Runner for one side of a plug-in drive carrier; it slides in a server bay and sets the carrier's sideways position.

Datum, mm: x outwards from the outer face of the carrier's steel wall, y up from the drive's underside, z back from the carrier's front.

- Bay wall at x 2.7. Springs on the far side hold the runner against it with 6 N.
- Bay guide: nothing outside y 0 to 15.
- Steel wall, 0.6 thick, with 2.1 holes at y/z 6.7/20.2, 2.7/64.2 and 6.7/108, countersunk to 2.8 on the inner face, where nothing may protrude.
- Shoulder screws at y 3, z 26.2 and 102.8: shoulder 4 × 1.2, head 5 × 0.8. They must clamp the steel, not the runner.
- A latch hook, 4 high at y 7.5, sweeps back to z 15.4.
- The front unit's shoulder ends at z 11, and its neck, out to x -2.5, runs on to z 14.6; the steel's corner is cut at 45° below z 16.9.
- 100,000 a year, indoors, flame-retardant.

Sliding against sheet metal and fixing without extra screws both favour a moulded plastic. PC-ABS V0 is flame-retardant, and its pegs can be melted over. Three 2 mm pegs pass through the steel and fill its countersinks, so the inner face stays flush. They are moulded straight, because 2.8 mm heads would not pass the 2.1 mm holes, and melted once the runner is on the steel. They are 0.78 mm long from the runner's back: the 0.18 mm that stands past the steel is what fills the countersinks.

The strip is 2 mm thick. Between z 30 and 53 it arches out by 0.7 mm to reach the bay wall, so the carrier's front bears at one known place. The arch is hollow behind, which keeps the wall even for moulding.

Round each shoulder screw the floor is 1.1 mm thick under a 1.2 mm shoulder. The screw tightens on the steel and leaves the plastic 0.1 mm free, and its head ends level with the runner's face.

At the front a wedge fills the steel's cut corner, with a 4.6 mm slot for the hook. The last 3 mm at the rear lean in by 0.2 mm as a lead-in.

The part in CadQuery (millimetres):

```python
"""Right rail, with its pegs as moulded, before staking.

x runs from the carrier's middle, so the steel wall's outer face is at x 35.6;
y runs up from the drive's underside, z back from the carrier's front.
"""

from math import radians, tan
import cadquery as cq

DRIVE_H = 15
MOUNT_YS = (14, 90.6)
MOUNT_Z = 3
PLUG_END, MID = 116.8, DRIVE_H / 2
SCREW_ZS = [PLUG_END - y for y in MOUNT_YS]
FRAME_T = 0.6
FRAME_IN = 35
PLATE_Z = 14.6
FRAME_OUT = FRAME_IN + FRAME_T
FRAME_CORNER = 2
PEGS, PEG_D, PEG_HOLE, SINK_D = [(6.7, 20.2), (2.7, 64.2), (6.7, 108)], 2, 2.1, 2.8  # the rail's pegs, heat-staked flush in the steel's countersinks
SINK_DEPTH = (SINK_D - PEG_HOLE) / 2
RAIL_Y, RAIL_FLOOR, NOTCH_FLOOR, NOTCH_L, NOTCH_TOP, NOTCH_RAMP = 0, 1, 1.1, 7, 6.2, 1.8
SHOULDER_D = 4
RIGHT_RAIL_T, RIGHT_RAIL_ZS, BULGE_ZS, BULGE = 2, (11.8, 116.2), (30, 53), 0.7
NECK_XS = (-34, 33.1)
HOOK_SLOT = 4.6
DRAFT_L = 4  # the draft's reach to each side of the parting plane
DRAFT = DRAFT_L * tan(radians(1))


def across(y):
    """The mirror image of y about the carrier's middle, with y."""
    return y, DRIVE_H - y


def rail_fixings(thickness):
    """The pegs, as moulded, and the room of the screws."""
    floor = FRAME_OUT + NOTCH_FLOOR
    melted = SINK_DEPTH * (SINK_D**2 + SINK_D * PEG_HOLE + PEG_HOLE**2) / (3 * PEG_D**2)  # the length of peg that fills a countersink
    tip = FRAME_IN + SINK_DEPTH - melted
    pegs = (
        cq.Workplane("YZ", origin=(tip, 0, 0))
        .pushPoints(PEGS)
        .circle(PEG_D / 2)
        .extrude(floor - tip)
    )

    outline = (
        cq.Sketch()
        .push([(0, z) for z in SCREW_ZS])
        .rect(2 * NOTCH_TOP, NOTCH_L)
        .reset()
        .vertices()
        .fillet(3)
    )
    notches = cq.Workplane("YZ", origin=(floor, 0, 0)).placeSketch(outline).extrude(thickness, taper=-3)
    for z in SCREW_ZS:  # a ramp at the lower edge
        ramp = (
            cq.Workplane("XZ", origin=(floor, 0, z + NOTCH_L / 2))
            .polyline([(0, -1), (thickness, -1), (thickness, thickness * NOTCH_RAMP / (thickness - NOTCH_FLOOR)), (0, 0)])
            .close()
            .extrude(MOUNT_Z / 2, both=True)
        )
        notches = notches.union(ramp)
    shoulders = (
        cq.Workplane("YZ", origin=(FRAME_IN, 0, 0))
        .pushPoints([(MOUNT_Z, z) for z in SCREW_ZS])
        .slot2D(0.5 + SHOULDER_D + 0.1, SHOULDER_D + 0.1, 90)
        .extrude(thickness)
    )
    return pegs, notches.union(shoulders)


def drafted(x, ys, draft, height):
    """A block between two limits in y, its sides drafted both ways from the parting plane at x."""
    low, high = ys
    return (
        cq.Workplane("XY")
        .polyline([
            (x - DRAFT_L, low + draft), (x, low), (x + DRAFT_L, low + draft),
            (x + DRAFT_L, high - draft), (x, high), (x - DRAFT_L, high - draft),
        ])
        .close()
        .extrude(height)
    )


(front, rear), inner, outer = RIGHT_RAIL_ZS, FRAME_OUT, FRAME_OUT + RIGHT_RAIL_T
corner, heel = PLATE_Z + FRAME_T / 2 + FRAME_CORNER, NECK_XS[1] + 0.3
parting = inner + RAIL_FLOOR
bulge_mid = sum(BULGE_ZS) / 2
pegs, notches = rail_fixings(RIGHT_RAIL_T)

# the rail's section; its bulge bears on the bay wall
rail = (
    cq.Workplane("XZ")
    .moveTo(inner, BULGE_ZS[1])
    .lineTo(inner, rear)
    .lineTo(outer - 0.2, rear)
    .lineTo(outer, rear - 3)
    .lineTo(outer, BULGE_ZS[1])
    .spline([(outer + BULGE, bulge_mid), (outer, BULGE_ZS[0])], tangents=[(0, -1), (0, -1)], includeCurrent=True)
    .lineTo(outer, corner + 5)
    .lineTo(outer - 0.3, corner)
    .lineTo(outer - 0.8, front + 1.2)
    .lineTo(outer - 2.1, front)
    .lineTo(heel, front)
    .lineTo(heel, front + 0.8)
    .lineTo(inner, corner - 0.3)
    .lineTo(inner, BULGE_ZS[0])
    .spline([(inner + BULGE, bulge_mid), (inner, BULGE_ZS[1])], tangents=[(0, 1), (0, 1)], includeCurrent=True)
    .close()
    .extrude(2 * DRIVE_H, both=True)
)

slot_end = (
    cq.Workplane("XZ")
    .polyline([
        (parting - DRAFT_L, 0), (parting + DRAFT_L, 0), (parting + DRAFT_L, corner + DRAFT),
        (parting, corner), (parting - DRAFT_L, corner + DRAFT),
    ])
    .close()
    .extrude(2 * DRIVE_H, both=True)
)
hook_slot = drafted(parting, across(MID - HOOK_SLOT / 2), -DRAFT, 2 * corner).intersect(slot_end)

result = (
    rail
    .intersect(drafted(parting, across(RAIL_Y), DRAFT, 2 * rear))
    .cut(hook_slot)
    .union(pegs)
    .cut(notches)
)
```
